- Closes the cell bay of a toy's remote. A parent opens it with a screwdriver; a child must not, even with a 90 N pull.
- Datum: bay centre on the remote's outer face; z goes inward.
- Recess in the shell: 59.3 × 33.8, 1.5 deep. At +x a tongue, 7.8 wide and 3.4 deep, runs out to x 37.9.
- At −x the end wall has two slots, 7.6 wide and reaching up to z 3.4, at y ±6.5. Behind them lies free space over the 1.6 thick shell.
- M2 threaded insert at (34, 0), from z 6.6 to 10.6.
- Screw: M2 × 8, head 4 across, waist 1.4 for 5 mm, then 3 mm of thread. It must stay with the door.
- Nail notches in the shell: y ±10.5, just beyond the recess's +x edge.
- Two AA cells, up to 14.5 across, axes at y ±7.7, z 9.2.
- 200,000 a year.

One screw is enough if the far end hooks in. The door is a 1.5 mm ABS plate with two hooks, each 7 mm wide and 1.2 mm thick, that slide over the shell's edge with 0.1 mm of play. If all 90 N pulls at that end, each hook carries 45 N at 0.75 mm: 34 N mm on 1.68 mm³, or 20 MPa. The hook's foot, 1.6 mm thick, takes more: 45 N at 1.55 mm is 70 N mm on 2.99 mm³, or 23.4 MPa, and the straight pull adds 4.0. That makes 27 MPa; ABS yields at about 40.

The plate's 1.5 mm alone is too weak for the tongue. Where it leaves the plate it is 7.4 mm wide, and the edge of the screw's head is 2.55 mm away. 90 N at the nail ledges gives 230 N mm; on the plain plate's 2.78 mm³ that is 83 MPa, twice what ABS bears. So three ribs, each 1.2 mm wide, bring the tongue to 3.4 mm thick from the screw's boss inward to x 15. With 8 mm³ the stress is 29 MPa. One solid rib would be stronger, but so thick a lump would leave a sink mark in the door's face. The three may still show there faintly: they are 0.8 of the plate's thickness, and about 0.6 is the usual limit. The ribs pass between the cells. The door shuts only if the bay's end wall has a slot for them, 5.8 mm wide and up to z 3.6; the shell's designer is asked for it. The tongue is still to be pull-tested.

The screw's head sinks into a 2 mm deep seat in the tongue. The hole below is 1.7 mm: the M2 thread is run through it once, and the 1.4 mm waist then hangs free.

Ledges on the edge, thinned from the inside, give a fingernail its hold. A thin rib under each cell stops it from rattling.

The hooks reach outward from the edge, so the mould's cavity rises under them and no slide is needed. For that each hook's foot comes out flush with the plate's edge, to x −29.45. A foot only 0.08 mm behind the edge would leave a slit between plate and hook, which the cavity cannot form.

The model, in build123d:

```python
"""Battery door. Reaches under the shell with two hooks, and is shut by a screw that stays in its lip."""

import math
from build123d import *

CUT = Mode.SUBTRACT
PX = (1, 0, 0)
PY = (0, 1, 0)
PZ = (0, 0, 1)
SIDES = (1, -1)  # the two sides of the door's middle line, +y and -y
WALL, DRAFT, PLAY = 1.6, 0.6, 0.1
WELL = 4.8
AA_D = 14.3
AA_Y = 7.7
AA_Z = 9.2
BAY_L = 56.5
BAY_W = 31
DOOR_T = 1.5
DOOR_SCREW_X = 34
DOOR_EAR = 3.4
DOOR_LIP = 1.7
DOOR_SEAT = 2
NAIL_Y = 10.5
HOOK_Y = 6.5
HOOK_W = 7
HOOK_TOP = WALL + 1.3


def slope(degrees):
    return math.tan(math.radians(degrees))


def cone(at, along, d, length, draft=DRAFT):
    """A round boss or core pin: d at its root, thinner by the draft toward its tip."""
    plane = Plane(at, z_dir=along)
    return Solid.make_cone(d / 2, d / 2 - length * slope(draft), length, plane) if draft else Solid.make_cylinder(d / 2, length, plane)


def block(xs, ys, zs, grows=None, draft=DRAFT):
    """A block between the given limits; as a rib it thins by the draft along the way that it grows."""
    lo, hi = Vector(*map(min, (xs, ys, zs))), Vector(*map(max, (xs, ys, zs)))
    if grows is None:
        return Solid.make_box(*(hi - lo), Plane(lo))
    length = abs((hi - lo).dot(Vector(grows)))
    root = Plane((lo + hi) / 2 - Vector(grows) * length / 2, x_dir=PY if grows[0] else PX, z_dir=grows)
    w, h, lean = abs((hi - lo).dot(root.x_dir)), abs((hi - lo).dot(root.y_dir)), 2 * length * slope(draft)
    return Solid.make_loft([Wire.make_rect(w, h, root), Wire.make_rect(w - lean, h - lean, root.offset(length))], True)


def inset_polygon(points, inset):
    """An anticlockwise polygon with each side moved inward."""
    out = []
    for a, b, c in zip(points[-1:] + points, points, points[1:] + points[:1]):
        u, v = ((Vector(q) - Vector(p)).normalized() for p, q in ((a, b), (b, c)))
        out.append(Vector(b) + Vector(-u.Y - v.Y, u.X + v.X) * inset / (1 + u.dot(v)))
    return out


def polygon(points):
    return lambda inset: Wire.make_polygon(inset_polygon(points, inset))


def drawn(outline, start, end, inset=0.0, draft=DRAFT, plane=Plane.XY):
    """The outline drawn along the plane's normal from start to end, narrowing by the draft."""
    lean = abs(end - start) * slope(draft)
    return Solid.make_loft([outline(inset).moved(plane.offset(start).location), outline(inset + lean).moved(plane.offset(end).location)], True)


def door_outline(inset):
    x, y, ear, end = BAY_L / 2 + 1.4, BAY_W / 2 + 1.4, 3.9, DOOR_SCREW_X + 3.9
    return polygon([(-x, -y), (x, -y), (x, -ear), (end - 2, -ear), (end, 2 - ear), (end, ear - 2), (end - 2, ear), (x, ear), (x, y), (-x, y)])(inset)


def hook_spans(play=0.0):
    return [(s * HOOK_Y - HOOK_W / 2 - play, s * HOOK_Y + HOOK_W / 2 + play) for s in SIDES]


x = BAY_L / 2
with BuildPart() as door:
    add(drawn(door_outline, 0, DOOR_T, 0.2))
    add(cone((DOOR_SCREW_X, 0, DOOR_T), PZ, 7.2, DOOR_EAR - DOOR_T))
    add([block((15, DOOR_SCREW_X), (y - 0.6, y + 0.6), (1, DOOR_EAR), PZ) for y in (-2, 0, 2)])  # ribs that stiffen the tongue's root, and pass through a slot in the bay's end wall
    add([cone((DOOR_SCREW_X, 0, 0), PZ, WELL, DOOR_SEAT), cone((DOOR_SCREW_X, 0, 0), PZ, DOOR_LIP, 4, 0)], mode=CUT)
    add([block((x + 0.2, x + 2), (s * NAIL_Y - 3, s * NAIL_Y + 3), (DOOR_T - 0.6, DOOR_T + 1)) for s in SIDES], mode=CUT)  # ledges for a nail
    for ys in hook_spans():  # each foot is flush with the plate's edge, so that the cavity can rise under the hook
        add([block((-x - 1.2, 0.4 - x), ys, (1, HOOK_TOP)), block((-x - 2.5, -x), ys, (WALL + PLAY, HOOK_TOP))])
    add([block((-22, 22), (s * AA_Y - 0.5, s * AA_Y + 0.5), (1, AA_Z - AA_D / 2 - PLAY)) for s in SIDES])

result = door.part
```
